- Turns a fin actuator's rotation into the pull of a link. Heights are measured from the actuator's mounting plate.
- Shaft: 25 mm, with an 8 × 7 mm key whose slot runs from 0.5 to 28.5 mm.
- Link: pivots 50 mm from the shaft's axis on a shoulder screw with a 16 mm long M10 thread, whose shoulder seats 23 mm up.
- End stops: two 12 mm posts, 10 mm high, on a 50 mm radius. They will be placed to meet the crank's flanks.
- Torque: 87 Nm rated, 150 Nm peak. Travel: up to 46° either way.
- Must not creep along the shaft.
- Two in three work in open sea water, the third in a dry hull.
- 18 a year.

The key decides the thickness. At 150 Nm it pushes with 150 / 0.0125 = 12 kN on a strip about 3 mm high, so the hub should use nearly all the height there is. At 22 mm thick, 1 mm clear of the plate, it meets 18.5 mm of the key's straight sides. The contact pressure is about 215 MPa at peak and 125 MPa at rated torque. That peak is just past the yield of 316, so it needs a proof test or a lower current limit.

The outline is a belt round two circles: 22.5 mm radius at the hub and 13 mm at the pin. Its straight flanks meet the stop posts, and it mills from plate in one profile. The keyway points away from the arm, so it doesn't cut the loaded side. The pin's M10 thread goes right through, without a nut. An M6 set screw, square to the key, keeps the crank from creeping.

The model, in CadQuery:

```python
"""Crank. z = 0 is its underside, which lies 1 mm above the actuator's mounting plate."""

import math
import cadquery as cq

CRANK_R = 50
CRANK_T = 22
HUB_WALL = 10
EYE_R = 13
OUTPUT_D = 25
KEYS = {17: (5, 5, 3), 25: (8, 7, 4), 30: (8, 7, 4), 35: (10, 8, 5), 45: (14, 9, 5.5)}


def hub_keyway(shaft):
    """Width of a hub's keyway, and the distance of its roof from the axis."""
    width, height, depth = KEYS[shaft]
    return width, shaft / 2 - depth + height + 0.3


def lever_outline(shaft, radius):
    """The arm points along -x."""
    hub_r = shaft / 2 + HUB_WALL
    c = (hub_r - EYE_R) / radius
    s = math.sqrt(1 - c**2)
    return (
        cq.Workplane("XY")
        .moveTo(-hub_r * c, -hub_r * s)
        .threePointArc((hub_r, 0), (-hub_r * c, hub_r * s))
        .lineTo(-radius - EYE_R * c, EYE_R * s)
        .threePointArc((-radius - EYE_R, 0), (-radius - EYE_R * c, -EYE_R * s))
        .close()
    )


shaft = OUTPUT_D
radius = CRANK_R
key_angle = 0

width, roof = hub_keyway(shaft)

bore = cq.Workplane("XY").circle(shaft / 2).extrude(CRANK_T)
eye_thread = cq.Workplane("XY").center(-radius, 0).circle(10 / 2).extrude(CRANK_T)
set_screw = (
    cq.Workplane("XZ", origin=(0, -shaft / 2 - HUB_WALL, CRANK_T / 2))
    .circle(6 / 2)
    .extrude(-(HUB_WALL + 1))
)
keyway = (
    cq.Workplane("XY")
    .box(roof, width, CRANK_T, centered=(False, True, False))
    .rotate((0, 0, 0), (0, 0, 1), key_angle)
)

result = (
    lever_outline(shaft, radius)
    .extrude(CRANK_T)
    .cut(bore)
    .cut(eye_thread)
    .cut(set_screw)
    .cut(keyway)
)
```
